- Drives the first gear stage of a robot's base axis from a servo motor.
- Datum: the motor's flange face, distances along the shaft.
- Shaft: 19 mm, shoulder at 8 mm, end at 55 mm, with a 6 × 6 × 24 mm key and a threaded end for a screw and a 26 mm washer.
- Mating wheel: module 1.5, 20°, 88 teeth, 84 mm between axes, teeth from 39 to 55 mm.
- It goes in with the motor, through a 46 mm hole.
- Torque 6 N m, 18 N m in an emergency stop; about 3,000 rpm, both ways.
- Runs in grease.
- 150 needed a year.

An 84 mm centre distance at module 1.5 makes 112 teeth together, so the pinion has 24. Its tip circle of about 39 mm passes the 46 mm hole.

In an emergency stop the tooth force is 18 / 0.018 = 1,000 N. Over the wheel's 16 mm face the root stress is 1,000 / (16 × 1.5 × 0.337) ≈ 124 MPa. That is modest for case-hardened 16MnCr5; the hard case is there for wear. The teeth are 19 mm long, so they overlap the wheel at both ends.

A 30 mm hub runs back to the shaft's shoulder. It is smaller than the tooth roots, so the hob runs out freely. At the other end the pinion stands 1 mm beyond the shaft, so the washer clamps the pinion and not the shaft's end. The keyway lies under a tooth, where there is most metal. The bore is ground after hardening.

CAD program (build123d, mm):

```python
"""J1 pinion. The motor's flange face lies at z = 195, and its shaft points down, towards -z."""

import math
from collections import namedtuple
from build123d import *

LEAD = 0.5  # lead-in chamfer
Turned = namedtuple("Turned", "start outside inside lead", defaults=((), LEAD))  # steps along z: (diameter, to)
Gear = namedtuple("Gear", "module teeth start end backlash")
Motor = namedtuple("Motor", "side flange spigot spigot_h pcd screw stator brake length cap shaft shaft_l shoulder")


def polar(radius, angle):
    return radius * math.cos(math.radians(angle)), radius * math.sin(math.radians(angle))


MOTOR_110 = Motor(110, 12, 95, 5, 130, 8, 130, 190, 226, 76, 19, 55, 8)  # 1.8 kW, J1 and J2
KEY = {19: (6, 24), 14: (5, 14)}  # DIN 6885: width and length by shaft
KEYWAY = {19: 12.3, 14: 9.3}  # the hub's groove, from the axis
J1_MOTOR_Z = 195
J1_PINION = Gear(1.5, 24, 139, 158, 0.08)
J1_PINION_BLANK = Turned(J1_PINION.start, [(38.9, J1_PINION.end), (30, J1_MOTOR_Z - MOTOR_110.shoulder)], [(MOTOR_110.shaft, J1_MOTOR_Z - MOTOR_110.shoulder)])


def half_section(points):
    """The half section through (diameter, z) points, ready to revolve about Z."""
    with BuildSketch(Plane.XZ) as half:
        Polygon(*[(d / 2, z) for d, z in points], align=None)
    return half.sketch


def rod(d, start, end, plane=Plane.XY):
    return plane.location * Solid.make_cylinder(d / 2, end - start, Plane.XY.offset(start))


def outline(points, radius=0):
    with BuildSketch() as sketch:
        Polygon(*points, align=None)
        if radius:
            fillet(sketch.vertices(), radius)
    face = sketch.face()
    return face if face.normal_at().Z > 0 else -face


def oblong(x0, x1, y0, y1, radius=0):
    return outline([(x0, y0), (x1, y0), (x1, y1), (x0, y1)], radius)


def prism(face, start, end, plane=Plane.XY):
    return plane.offset(start).location * Solid.extrude(face, (0, 0, end - start))


def stepped(start, steps, lead, sign):
    """(diameter, z) points along steps, with a lead-in on each outside corner. sign: 1 for a shaft, -1 for a bore."""
    points = []
    for k, (d, end) in enumerate(steps):
        ends = []
        for z, way, other in ((start, 1, k - 1), (end, -1, k + 1)):
            rise = sign * (d - steps[other][0]) if 0 <= other < len(steps) else math.inf
            size = min(lead, rise / 4)
            ends.append([(d - sign * 2 * size, z), (d, z + way * size)][::way] if rise > 0.5 else [(d, z)])
        points += ends[0] + ends[1]
        start = end
    return points


def turned_section(blank):
    inside = stepped(blank.start, blank.inside, blank.lead, -1) or [(0, blank.start), (0, blank.outside[-1][1])]
    return half_section(stepped(blank.start, blank.outside, blank.lead, 1) + inside[::-1])


def tooth_flank(module, teeth, backlash):
    """(radius, half angle) along an involute flank of 20 degrees, from the root to the tip."""
    pitch = module * teeth / 2
    base, root, tip = pitch * math.cos(math.radians(20)), pitch - 1.25 * module, pitch + module
    involute = lambda r: math.tan(a := math.acos(min(base / r, 1))) - a
    half = (math.pi * module / 2 - backlash) / (2 * pitch) + involute(pitch)
    return [(r, math.degrees(half - involute(r))) for r in (root, pitch, tip)]


def gear_outline(gear):
    """A spur gear with a tooth on +x."""
    flank, step, edges = tooth_flank(gear.module, gear.teeth, gear.backlash), 360 / gear.teeth, []
    (root, foot), (tip, land) = flank[0], flank[-1]
    for a in (k * step for k in range(gear.teeth)):
        for points in ([(r, a - half) for r, half in flank], [(tip, a - land), (tip, a), (tip, a + land)],
                       [(r, a + half) for r, half in flank[::-1]], [(root, a + foot), (root, a + step / 2), (root, a + step - foot)]):
            edges.append(Edge.make_three_point_arc(*(polar(*p) for p in points)))
    return Face(Wire(edges))


def toothed(gear, blank):
    """The teeth, and the room of the blank's hub on either side: what hobbing leaves."""
    root = gear.module * (gear.teeth - 2.6)
    return prism(gear_outline(gear), gear.start, gear.end) + rod(root, blank.start, blank.outside[-1][1])


def keyway(shaft, start, end):
    return prism(oblong(0, KEYWAY[shaft], -KEY[shaft][0] / 2, KEY[shaft][0] / 2), start, end)


with BuildPart() as part:
    revolve(turned_section(J1_PINION_BLANK), Axis.Z)
    add(toothed(J1_PINION, J1_PINION_BLANK), mode=Mode.INTERSECT)
    add(keyway(MOTOR_110.shaft, J1_PINION.start, J1_MOTOR_Z), mode=Mode.SUBTRACT)

result = part.part
```
